- Joins a cup gripper's square arm to a robot's tool flange, and brings in its air.
- Datum: the flange's face, z = 0, gripper toward +z; angles round the tool's axis.
- Flange: 40 mm outside diameter, four M5 on a 31.5 mm circle at 0, 90, 180 and 270°. A 5 mm pin stands 5 mm out of it at -45° on the same circle, and should only set the angle.
- Arm: a 20 mm square bar with 2.5 mm corners, its end at z = 8. It has two M4 threads, 17 mm apart, at -45 and 135°, and a central air hole with an O-ring in its end.
- Air: 6 bar, through an M5 elbow fitting at the side.
- Bending from gripper and full cup: 2 N m static.
- Splashes of drink. 400 a year.

Air, bar and flange must all meet within a few millimetres of height. The adapter is a 48 mm disc of 6061, turned, milled from both sides and anodised against splashes.

- **Centring:** a 3 mm skirt fits over the flange's 40 mm rim. The pin enters a radial slot with 0.15 mm of room each way, so it sets the angle and does not fight the skirt.
- **Bar:** it sits 1 mm deep in a square pocket, which stops it turning. Its two M4 screws come from the flange side, with their heads sunk 4.2 mm so that the adapter lies flat.
- **Air:** the M5 port is at 45°, between two flange screws and square to the bar's screws. A 3 mm cross hole meets a 3 mm hole up the middle, and the bar's O-ring seals on the pocket's floor.
- **Flange screws:** sunk 5 mm, which leaves 4 mm under the heads.

The model, in FreeCAD:

```python
"""Tool adapter."""

import math
import FreeCAD as App
import Part
from FreeCAD import Vector

TOOL_ROLL = -45
LEAD = 0.5
PUSH = 0.02
CLEAR = {2.5: 2.9, 3: 3.4, 4: 4.5, 5: 5.5, 8: 9}
PITCH = {2.5: 0.45, 3: 0.5, 4: 0.7, 5: 0.8, 6: 1, 8: 1.25, 10: 1.5}
SLOT_PLAY, SLOT_LEAD = 0.3, 0.3  # of a slot whose dowel only clocks a piece: play along it, and lead-in
PIN_D = 5
FLANGE_D = 40
FLANGE_PCD = 31.5
TOOL_D = 48
TOOL_T = 9
TOOL_LIP = 3
BAR = 20
BAR_R = 2.5
BAR_SEAT = 1
BAR_PCD = 17
TOOL_PIN_SEAT = (PIN_D + PUSH, 5.5)
AIR_ANGLE = 45
UP = Vector(0, 0, 1)
DOWN = Vector(0, 0, -1)


def turned(angle, r=1):
    return Vector(r * math.cos(math.radians(angle)), r * math.sin(math.radians(angle)), 0)


def circle_of(pcd, count, start=0):
    return [turned(start + k * 360 / count, pcd / 2) for k in range(count)]


def chamfered(profile):
    """The corners (diameter, z) of a turned profile as points on XZ; a third number chamfers that corner."""
    points, out = [Vector(d / 2, 0, z) for d, z, *_ in profile], []
    for k, (point, (_, _, *size)) in enumerate(zip(points, profile)):
        near = (points[k - 1], points[(k + 1) % len(points)])
        out += [point + (other - point).normalize() * size[0] for other in near] if size else [point]
    return out


def revolved(profile):
    points = chamfered(profile)
    face = Part.Face(Part.makePolygon(points + points[:1]))
    return face.revolve(Vector(0, 0, 0), Vector(0, 0, 1), 360)


def on_top(z, points):
    """Places on the face at z, from (x, y)."""
    return [point + Vector(0, 0, z) for point in points]


def drilled(places, way, d, depth, over=0):
    """Round holes that go depth into the face at each place; way points out of the face, over is the metal that stands above it."""
    return [Part.makeCylinder(d / 2, depth + over, place + way * over, way * -1) for place in places]


def tapped(places, way, m, depth):
    """Threads are plain; a blind one is drilled 2.5 pitches deeper."""
    return drilled(places, way, m, depth) + drilled(places, way, m - PITCH[m], depth + 2.5 * PITCH[m])


def clocking_outline(width, z=0):
    x, r = SLOT_PLAY / 2, width / 2
    return Part.Wire([
        Part.LineSegment(Vector(-x, -r, z), Vector(x, -r, z)).toShape(),
        Part.Arc(Vector(x, -r, z), Vector(x + r, 0, z), Vector(x, r, z)).toShape(),
        Part.LineSegment(Vector(x, r, z), Vector(-x, r, z)).toShape(),
        Part.Arc(Vector(-x, r, z), Vector(-x - r, 0, z), Vector(-x, -r, z)).toShape(),
    ])


def clocking_slot(place, width, depth):
    """A dowel's blind slot, with its lead-in. It lies along the place's x, in line with the pilot or dowel that centres the piece."""
    slot = Part.Face(clocking_outline(width)).extrude(Vector(0, 0, depth))
    lead = Part.makeLoft([clocking_outline(width + 2 * SLOT_LEAD), clocking_outline(width, SLOT_LEAD)], True, True)
    return [shape.transformed(place.toMatrix()) for shape in (slot, lead)]


BAR_SCREWS = circle_of(BAR_PCD, 2, AIR_ANGLE - 90)
TOOL_SCREWS = circle_of(FLANGE_PCD, 4, 45 + TOOL_ROLL)
BAR_Z = TOOL_T - BAR_SEAT
HEAD_SINK = 4.2
AIR_WAY = turned(AIR_ANGLE)
AIR_PORT = turned(AIR_ANGLE, TOOL_D / 2 - 0.6) + Vector(0, 0, TOOL_T / 2)
TOOL_PIN_SLOT = App.Placement(turned(TOOL_ROLL, FLANGE_PCD / 2), App.Rotation(Vector(0, 0, 1), TOOL_ROLL))
TOOL_ADAPTER = [(0, 0), (FLANGE_D, 0), (FLANGE_D, -TOOL_LIP, LEAD), (TOOL_D, -TOOL_LIP, LEAD), (TOOL_D, TOOL_T, 1), (0, TOOL_T)]

holes = []
# flange screws and their heads
holes += drilled(on_top(TOOL_T, TOOL_SCREWS), UP, CLEAR[5], TOOL_T)
holes += drilled(on_top(TOOL_T, TOOL_SCREWS), UP, 9, 5)
# air way
holes += drilled([Vector(0, 0, BAR_Z)], UP, 3, BAR_Z - TOOL_T / 2 + 2)
# extension screws and their heads
holes += drilled(on_top(0, BAR_SCREWS), DOWN, CLEAR[4], BAR_Z)
holes += drilled(on_top(0, BAR_SCREWS), DOWN, 7.5, HEAD_SINK)
# port seat, cross hole and air port
holes += drilled([AIR_PORT], AIR_WAY, 9.5, 0, over=1)
holes += drilled([AIR_PORT], AIR_WAY, 3, TOOL_D / 2)
holes += tapped([AIR_PORT], AIR_WAY, 5, 5.5)


def bar_seat(play=0):
    side = BAR + play
    seat = Part.makeBox(side, side, BAR_SEAT, Vector(-side / 2, -side / 2, BAR_Z))
    corners = [e for e in seat.Edges if e.BoundBox.ZLength > BAR_SEAT / 2]
    return seat.makeFillet(BAR_R + play / 2, corners)


adapter = revolved(TOOL_ADAPTER)
adapter = adapter.cut(bar_seat(0.2))
for tool in clocking_slot(TOOL_PIN_SLOT, *TOOL_PIN_SEAT) + holes:
    adapter = adapter.cut(tool)

result = adapter.removeSplitter()
Part.show(result)
```
